Design the bottom half of a sealed, floating quadcopter hull, IP67, for salt water; 2,500 a year. Datum: hull axis on the seam plane, nose to -y, z up, mm.

- Upper shell: same outline, with motor pods at radius 240 on the diagonals. Its tongue, 2.1 wide and 1 high, runs 2.6 inside the edge and presses a 2 mm cord. Twenty 2.9 mm screws from below: axes at radius 86; diagonals at 183 and 240; (±90, ±61) and (±61, ±90).
- Bowl collar: flat face at z = -47, seal ring 133.5 across, six screws at radius 61 from 30°.
- Camera: four M3 points, 40 x 38; two 7 mm cable holes at (±12, 48).
- Bait release: M3 at (-15, 80) and (54, 78.5), 12 N.
- Legs at (±82.5, ±93, -26), 30 N each.
- Five heat sinks, 33 long, 31 wide narrowing to 22: diagonals at radius 156, narrow end outward, z = -10; 135° at 86.5, narrow end toward 45°, z = -34.
- Circuit board: four posts, 60 x 72, z = -37.5.
- M8 fittings at (30, -82), (-30, 82), (-82, 30).

The shell is structure, float and mounting plate, in a shape too rounded for sheet. At 2,500 a year I injection mould it in ASA, which stands sun and salt, with 2.5 mm walls. The tool opens straight down, so pockets and bosses have draft. The sprue sits mid-belly, where the bowl covers it.

The seam groove is 2.6 wide and 2.5 deep. With the tongue in, the cord keeps 1.5 mm, a 25% squeeze. The screws pass inside that seal, so each hole has a seat 0.8 mm deep for a 1 mm O-ring. Their heads sit in wells that end 3 mm below the seam, which lets short screws serve everywhere. Five ribs in each pod lead its screw's pull out to the seam.

Leg, release, collar and camera screws enter blind bosses, so none opens a path for water. Each heat sink rests on a 3 mm ledge round its window. The belly is cut flat at -47 to give the collar's ring one plane.

CAD program (CadQuery, mm):

```python
"""Lower shell."""

import math
import cadquery as cq

ARM_R = 240
ARM_ANGLES = (225, 315, 45, 135)  # front left, front right, rear right, rear left, as seen when facing the nose
WALL = 2.5
WAIST = 99
FLANK_R = 180
FLANK_CENTRE = WAIST + FLANK_R
POD_R = 28
BELT_H, BELT_PROUD, BELT_EDGE, BELT_BLEND, POD_BLEND = 4.5, 2.7, 1.2, 6, 8
BELLY_ROWS = [(0, 57, 3.3), (50, 55.5, 3.3), (90, 46, 2.8), (130, 35, 2.4), (170, 27.5, 2.3), (205, 21, 2.3), (235, 14, 2.2)]
BELLY = 47
POD_BOTTOM = 22.5
POD_SHOULDER = 6
POD_STEP = 10.5
GROOVE_W = 2.6
GROOVE_DEPTH = 2.5
SEAL_INSET = (BELT_PROUD + WALL) / 2
WAIST_SCREW, FLANK_SCREW = 86, (90, 61)
ARM_SCREW = 183
BOSS_D, PILOT_D, CLEAR_D, WELL_D, WELL_FLOOR, WELL_WALL = 6.6, 2.3, 3.4, 6.4, 3, 1.7
WELL_RING_SEAT = 5.3
WELL_RING_DEPTH = 0.8
INSERT_D, INSERT_L, INSERT_HOLE, INSERT_BOSS = 4, 5, 7, 8.5
RIB_T = 1.5
POD_RIBS, POD_RIB_PITCH, POD_RIB_Z = 5, 60, -3  # they lead the pod screw's pull to the seam
PORT_AT, PORT_Z, PORT_THREAD, PORT_BOSS, PORT_FACE = (30, -82), -39, 8, 15, 12  # M8x1 fittings
FITTING_GRIP = 8.5
FITTING_PLAY = 0.3
LEG_AT = (82.5, 93)
LEG_PAD = 26
LEG_HEADINGS = (180, 0, 12, 168)  # the rear legs rake back a little
SOCKET_HEEL = -15
SOCKET_SHOULDER = 6
SOCKET_TOE = 17.5
SOCKET_W = 27
SOCKET_CORNER = 4
SOCKET_SCREWS, POCKET_PLAY, POCKET_FLOOR = (-9, 9), 0.5, 4
CLAMP_LUG = 12
CLAMP_W = 7.4
COLLAR_SCREW_R, COLLAR_SCREWS = 61, 6
DAMPERS = (40, 38)
GROMMET_AT = [(-12, 48), (12, 48)]
GROMMET_HOLE = 7
FRAME_SCREWS = [(-15, 80), (54, 78.5)]
BOARD_Z = -37.5
POSTS = (60, 72)
ESC_Z = -10
SINK_L = 33
SINK_W = (31, 22)
SINK_T = 2
SINK_CORNER = 5
SINK_LEDGE = 3
SINK_AT, VIDEO_SINK_AT, VIDEO_SINK_Z = 156, 86.5, -34


def polar(r, angle, across=0):
    """The point r along a ray at that angle, and so far to its left."""
    c, s = math.cos(math.radians(angle)), math.sin(math.radians(angle))
    return (r * c - across * s, r * s + across * c)


def slope(degrees):
    return math.tan(math.radians(degrees))


def peg(d, tip, root, draft=0.6):
    """A boss or core pin on the z axis: d across at its tip, and wider by its draft toward its root."""
    way = cq.Plane((0, 0, tip), (1, 0, 0), (0, 0, root - tip))
    height = abs(root - tip)
    return cq.Solid.makeCone(d / 2, d / 2 + height * slope(draft), height).moved(cq.Location(way))


def polygon(points):
    return cq.Wire.makePolygon([cq.Vector(*point) for point in points], close=True)


def half_section(points, radii=None):
    """Half section of a round piece through (r, z) points; radii rounds the corners that it numbers."""
    section = cq.Face.makeFromWires(polygon(points))
    for corner, radius in (radii or {}).items():
        at = cq.Vector(*points[corner])
        nearest = min(section.Vertices(), key=lambda v: (v.Center() - at).Length)
        section = section.fillet2D(radius, [nearest])
    return cq.Workplane("XZ").add(section.outerWire().moved(cq.Plane.XZ().location)).toPending()


SHELL_SCREWS = {
    "waist": [polar(WAIST_SCREW, a + 45) for a in ARM_ANGLES],
    "flank": [polar(FLANK_SCREW[0], a + 45, side * FLANK_SCREW[1]) for a in ARM_ANGLES for side in (-1, 1)],
    "arm": [polar(ARM_SCREW, a) for a in ARM_ANGLES],
    "pod": [polar(ARM_R, a) for a in ARM_ANGLES],
}
SHELL_SCREW_AT = [at for ring in SHELL_SCREWS.values() for at in ring]
PODS = [cq.Location((*polar(ARM_R, a), 0), (0, 0, 1), a) for a in ARM_ANGLES]
POD_RIB_AT = [
    pod * cq.Location((0, 0, 0), (0, 0, 1), POD_RIB_PITCH * (k - (POD_RIBS - 1) / 2))
    for pod in PODS
    for k in range(POD_RIBS)
]
LEG_SIDES = [(-1, -1), (1, -1), (1, 1), (-1, 1)]
LEG_PADS = [
    cq.Location((sx * LEG_AT[0], sy * LEG_AT[1], -LEG_PAD), (0, 0, 1), a)
    for (sx, sy), a in zip(LEG_SIDES, LEG_HEADINGS)
]
LEG_SCREW_AT = [
    (pad * cq.Location((SOCKET_SCREWS[0], side * SOCKET_SCREWS[1], 0))).toTuple()[0][:2]
    for pad in LEG_PADS
    for side in (-1, 1)
]
COLLAR_SCREW_AT = [polar(COLLAR_SCREW_R, 360 * (k + 0.5) / COLLAR_SCREWS) for k in range(COLLAR_SCREWS)]
DAMPER_AT = [(sx * DAMPERS[0] / 2, sy * DAMPERS[1] / 2) for sx, sy in LEG_SIDES]
POST_AT = [(sx * POSTS[0] / 2, sy * POSTS[1] / 2) for sx, sy in LEG_SIDES]
SINKS = [
    *(cq.Location((*polar(SINK_AT, a), ESC_Z), (0, 0, 1), a) for a in ARM_ANGLES),
    cq.Location((*polar(VIDEO_SINK_AT, ARM_ANGLES[3]), VIDEO_SINK_Z), (0, 0, 1), ARM_ANGLES[3] - 90),
]
PORTS = [PORT_AT, (-PORT_AT[0], -PORT_AT[1]), (PORT_AT[1], PORT_AT[0])]  # payload socket, servo gland, status lamp


def placed(piece, places):
    """Copies of a piece at those points or locations."""
    return cq.Workplane("XY").pushPoints(places).eachpoint(lambda place: piece.moved(place))


def below(level):
    """A block that takes away all of the hull below that level."""
    return cq.Workplane("XY", origin=(0, 0, level - 20)).box(600, 600, 20, centered=(True, True, False))


def along(rows, r, column):
    """A column of the rows at distance r, on a fair curve that is level in the middle of the hull."""
    knots = [(-rows[1][0], rows[1][column])] + [(row[0], row[column]) for row in rows]
    k = max(i for i in range(len(knots) - 1) if knots[i][0] <= r)
    rate = lambda a, b: (b[1] - a[1]) / (b[0] - a[0])
    (r0, v0), (r1, v1) = knots[k:k + 2]
    m0, m1 = rate(knots[k - 1], knots[k + 1]), rate(knots[k], knots[min(k + 2, len(knots) - 1)])
    t, span = (r - r0) / (r1 - r0), r1 - r0
    return (1 + 2 * t) * (1 - t) ** 2 * v0 + t * (1 - t) ** 2 * span * m0 + t * t * (3 - 2 * t) * v1 + t * t * (t - 1) * span * m1


def skin_height(rows, x, y, wall=0):
    """The skin rises from the four flank arcs to the ridges; it leaves the seam with a few degrees of draft."""
    flank, lean = FLANK_R + BELT_PROUD + wall, 0.005
    inside = lambda u, v: math.prod(math.dist((u, v), polar(FLANK_CENTRE, 90 * k)) ** 2 - flank ** 2 for k in range(4))
    r = math.hypot(x, y)
    share, power = max(inside(x, y) / inside(*polar(r, 45)), 0), 1 / along(rows, r, 2)
    return (along(rows, r, 1) - wall) * ((share + lean) ** power - lean ** power) / ((1 + lean) ** power - lean ** power)


def fourfold(faces, level):
    """The faces of half a flank, mirrored, patterned and closed by a flat face at that level."""
    flank = [*faces, *(half.mirror("XZ") for half in faces)]
    faces = [face.rotate(cq.Vector(0, 0, 0), cq.Vector(0, 0, 1), 90 * k) for k in range(4) for face in flank]
    rim = [edge for edge in cq.Shell.makeShell(faces).Edges() if abs(edge.positionAt(0.5).z - level) < 0.001]
    flat = cq.Face.makeFromWires(cq.Wire.assembleEdges(rim))
    return cq.Workplane(obj=cq.Solid.makeSolid(cq.Shell.makeShell([*faces, flat])).fix())


def skin(rows, side, wall=0):
    """Body and arms above (1) or below (-1) the seam: each half flank is lofted through a fan of sections."""
    fan, sections, steps, ribs = 54, 18, 14, []
    for k in range(sections + 1):
        angle = fan * k / sections
        rim, ridge = FLANK_R + BELT_PROUD + wall, FLANK_CENTRE / sum(polar(1, angle))
        plan = [polar(rim + (ridge - rim) * (i / steps) ** 2.2, angle) for i in range(steps + 1)]
        points = [
            cq.Vector(FLANK_CENTRE - u, v, side * skin_height(rows, FLANK_CENTRE - u, v, wall) if i else 0)
            for i, (u, v) in enumerate(plan)
        ]
        ribs.append(cq.Edge.makeSpline(points, parameters=list(range(steps + 1))))
    foot, top = ribs[-1].startPoint(), ribs[-1].endPoint()
    corner = cq.Vector(top.x, top.y, 0)
    end = cq.Face.makeFromWires(
        cq.Wire.assembleEdges([ribs[-1], cq.Edge.makeLine(top, corner), cq.Edge.makeLine(corner, foot)])
    )
    flank = cq.Solid.makeLoft([cq.Wire.assembleEdges([rib]) for rib in ribs])
    return fourfold([cq.Workplane(obj=flank).faces("%BSPLINE").val(), end], 0)


def hull_outline(inset):
    """The belt in plan: four flank arcs blended into four pods."""
    pod_x, pod_y = polar(ARM_R, 45)
    # the blend's centre, as seen from the flank's centre and from the pod's
    from_flank, from_pod = FLANK_R - BELT_BLEND, POD_R + BELT_BLEND
    apart = math.dist((FLANK_CENTRE, 0), (pod_x, pod_y))
    turn = math.atan2(pod_y, FLANK_CENTRE - pod_x) - math.acos(
        (apart ** 2 + from_flank ** 2 - from_pod ** 2) / (2 * apart * from_flank)
    )
    blend_x, blend_y = FLANK_CENTRE - from_flank * math.cos(turn), from_flank * math.sin(turn)
    # where the blend meets the flank and the pod
    flank_x, flank_y = FLANK_CENTRE - (FLANK_R + inset) * math.cos(turn), (FLANK_R + inset) * math.sin(turn)
    share = (POD_R - inset) / from_pod
    end_x, end_y = pod_x + share * (blend_x - pod_x), pod_y + share * (blend_y - pod_y)
    plan = cq.Workplane("XY").moveTo(flank_x, -flank_y)
    for a in (0, 90, 180, 270):
        plan = (
            plan.threePointArc(polar(WAIST - inset, a), polar(flank_x, a, flank_y))
            .tangentArcPoint(polar(end_x, a, end_y), relative=False)
            .threePointArc(polar(ARM_R + POD_R - inset, a + 45), polar(end_y, a, end_x))
            .tangentArcPoint(polar(flank_y, a, flank_x), relative=False)
        )
    return plan.close().val()


def seal_track(width):
    edges = [hull_outline(SEAL_INSET - width / 2), hull_outline(SEAL_INSET + width / 2)]
    return cq.Workplane("XY").newObject(edges).toPending()


def belt(side):
    edge = hull_outline(BELT_H * slope(2)).moved(cq.Location((0, 0, side * BELT_H)))
    band = cq.Workplane(obj=cq.Solid.makeLoft([hull_outline(0), edge], True))
    return band.faces(">Z" if side > 0 else "<Z").edges().fillet(BELT_EDGE)


def star(rows, side, pod, wall=0):
    """The skin with a pod on each arm."""
    round_end = pod.revolve(360, (0, 0, 0), (0, 1, 0))
    return skin(rows, side, wall).union(placed(round_end.val(), PODS))


def blended(body, side):
    """The body from inside the belt on, with each arm blended into its pod."""
    level, reach = side * (BELT_H - 1.5), ARM_R + POD_R
    on_cut = lambda p: min(abs(p.y), abs(p.x - p.y), abs(p.z - level)) < 0.01
    wedge = (
        cq.Workplane("XY", origin=(0, 0, level))
        .polyline([(0, 0), (reach, 0), (reach, reach)])
        .close()
        .extrude(side * 70)
    )
    eighth = (
        body.intersect(wedge)
        .edges()
        .filter(lambda edge: edge.geomType() == "BSPLINE" and not on_cut(edge.positionAt(0.5)))
        .fillet(POD_BLEND)
    )
    return fourfold([face for face in eighth.faces().vals() if face.geomType() != "PLANE" or not on_cut(face.Center())], level)


def drafted(outline, tip, root, draft=0.6):
    """A boss, rib or core with that outline at its tip, and wider by its draft toward its root."""
    wider = outline.offset2D(abs(root - tip) * slope(draft), "intersection")[0]
    return cq.Solid.makeLoft([outline.moved(cq.Location((0, 0, tip))), wider.moved(cq.Location((0, 0, root)))], True)


def rounded(points, corner, grow=0):
    """The outline through those points, grown on all sides, with its corners rounded."""
    outline = polygon(points)
    if grow:
        outline = outline.offset2D(grow, "intersection")[0]
    if corner:
        face = cq.Face.makeFromWires(outline)
        outline = face.fillet2D(corner + grow, face.Vertices()).outerWire()
    return outline


def rounded_rectangle(size, corner=0, at=(0, 0)):
    (x, y), (u, v) = at, (size[0] / 2, size[1] / 2)
    return rounded([(x - u, y - v), (x + u, y - v), (x + u, y + v), (x - u, y + v)], corner)


def rib(start, end, tip, root):
    """A rib along x."""
    return drafted(rounded_rectangle((end - start, RIB_T), at=((start + end) / 2, 0)), tip, root)


def socket_outline(grow):
    """A leg socket's plate, with its toe toward +x."""
    half = SOCKET_W / 2
    points = [(SOCKET_HEEL, -half), (SOCKET_SHOULDER, -half), (SOCKET_TOE, 0), (SOCKET_SHOULDER, half), (SOCKET_HEEL, half)]
    return rounded(points, SOCKET_CORNER, grow)


def lug_outline(grow):
    """Room for a socket's clamp lug, in the two pockets where it faces the deep side of the hull."""
    return rounded_rectangle((CLAMP_W + 6 + 2 * grow, CLAMP_LUG - 2 + 2 * grow), 2 + grow, (CLAMP_W - 1, -CLAMP_LUG / 2 - 2))


def sink_outline(inset):
    """A heat sink's flange, which narrows with the arm."""
    x, (wide, narrow) = SINK_L / 2, (w / 2 for w in SINK_W)
    return rounded([(-x, -wide), (x, -narrow), (x, narrow), (-x, wide)], SINK_CORNER, -inset)


def lower_outside():
    r = POD_R - BELT_PROUD
    pod = half_section([(0, 0), (r - 0.5, 0), (r - 1.7, -POD_BOTTOM), (0, -POD_BOTTOM)], {2: POD_SHOULDER})
    band = half_section(
        [(0, 0), (r, 0), (r - 0.4, -POD_STEP), (r - 1.9, -POD_STEP - 1.5), (0, -POD_STEP - 1.5)]
    ).revolve(360, (0, 0, 0), (0, 1, 0))
    return (
        blended(star(BELLY_ROWS, -1, pod), -1)
        .union(placed(band.val(), PODS))
        .cut(below(-BELLY))
        .union(belt(-1))
        .union(placed(drafted(socket_outline(0), 0, 12, 2), LEG_PADS))
        .cut(placed(drafted(socket_outline(POCKET_PLAY), 0, -20, 2), LEG_PADS))
        .cut(placed(drafted(lug_outline(0), 0, -20, 2), LEG_PADS[::2]))
        .cut(placed(drafted(sink_outline(SINK_LEDGE), 0, -40, 1), SINKS))
        .cut(placed(peg(INSERT_D, INSERT_HOLE - LEG_PAD, -BELLY, 0.05), LEG_SCREW_AT))
        .union(placed(peg(INSERT_BOSS, -BELLY, -25), FRAME_SCREWS))
        .cut(placed(peg(INSERT_D, INSERT_HOLE + 1 - BELLY, -BELLY - 1, 0.05), FRAME_SCREWS))
        .union(placed(peg(PORT_FACE, PORT_Z, -20), PORTS))
        .cut(placed(peg(PORT_FACE + 1, PORT_Z, -BELLY - 1, 2), PORTS))
        .cut(placed(peg(WELL_D, -WELL_FLOOR, -BELLY - 1), SHELL_SCREW_AT))
        .cut(placed(peg(CLEAR_D - 0.1, 0, -WELL_FLOOR - 1), SHELL_SCREW_AT))
        .cut(placed(peg(PILOT_D - 0.1, 8.5 - BELLY, -BELLY - 1), COLLAR_SCREW_AT))
        .cut(placed(peg(INSERT_D, INSERT_L + 1 - BELLY, -BELLY - 1, 0.05), DAMPER_AT))
        .cut(placed(peg(GROMMET_HOLE, WALL + 1 - BELLY, -BELLY - 1), GROMMET_AT))
    )


def lower_room():
    r, floor = POD_R - BELT_PROUD - WALL, WALL - BELLY
    pod = half_section([(0, 0), (r, 0), (r - 1.7, WALL - POD_BOTTOM), (0, WALL - POD_BOTTOM)], {2: POD_SHOULDER - WALL})
    return (
        star(BELLY_ROWS, -1, pod, WALL)
        .cut(below(floor))
        .union(placed(drafted(socket_outline(-WALL), POCKET_FLOOR, 14, 2), LEG_PADS))
        .cut(placed(rib(-24, 24, LEG_PAD + ESC_Z, LEG_PAD - BELLY), LEG_PADS))
        .cut(placed(drafted(sink_outline(0), -SINK_T, -40), SINKS))
        .union(placed(drafted(sink_outline(-0.3), -SINK_T, 1, 2), SINKS))
        .cut(placed(rib(WELL_D / 2, POD_R, POD_RIB_Z, -POD_BOTTOM), POD_RIB_AT))
        .cut(placed(peg(WELL_D + 2 * WELL_WALL, 0, -BELLY), SHELL_SCREW_AT))
        .union(placed(peg(WELL_RING_SEAT, -WELL_RING_DEPTH, 0), SHELL_SCREW_AT))
        .cut(placed(drafted(socket_outline(POCKET_PLAY + WALL), POCKET_FLOOR, -20, 2), LEG_PADS))
        .cut(placed(drafted(lug_outline(WALL), POCKET_FLOOR, -20, 2), LEG_PADS[::2]))
        .cut(placed(peg(INSERT_BOSS - 0.5, INSERT_HOLE + 2.5 - LEG_PAD, -BELLY), LEG_SCREW_AT))
        .cut(placed(peg(INSERT_BOSS - 0.5, INSERT_HOLE + 1 + WALL - BELLY, -BELLY), FRAME_SCREWS))
        .cut(placed(peg(BOSS_D, 10.5 - BELLY, -BELLY), COLLAR_SCREW_AT))
        .cut(placed(peg(INSERT_BOSS - 0.5, INSERT_L + 3 - BELLY, -BELLY), DAMPER_AT))
        .cut(placed(peg(INSERT_BOSS, BOARD_Z, -BELLY), POST_AT))
        .union(placed(peg(INSERT_D, floor + 0.5, BOARD_Z + 1, 0.05), POST_AT))
        .cut(placed(peg(PORT_BOSS, PORT_Z + FITTING_GRIP, -BELLY), PORTS))
        .union(placed(peg(PORT_FACE, PORT_Z + FITTING_GRIP, -20), PORTS))
        .union(placed(peg(PORT_THREAD + FITTING_PLAY, PORT_Z, -20), PORTS))
        .union(seal_track(GROOVE_W).extrude(-GROOVE_DEPTH))
    )


result = lower_outside().cut(lower_room())
```
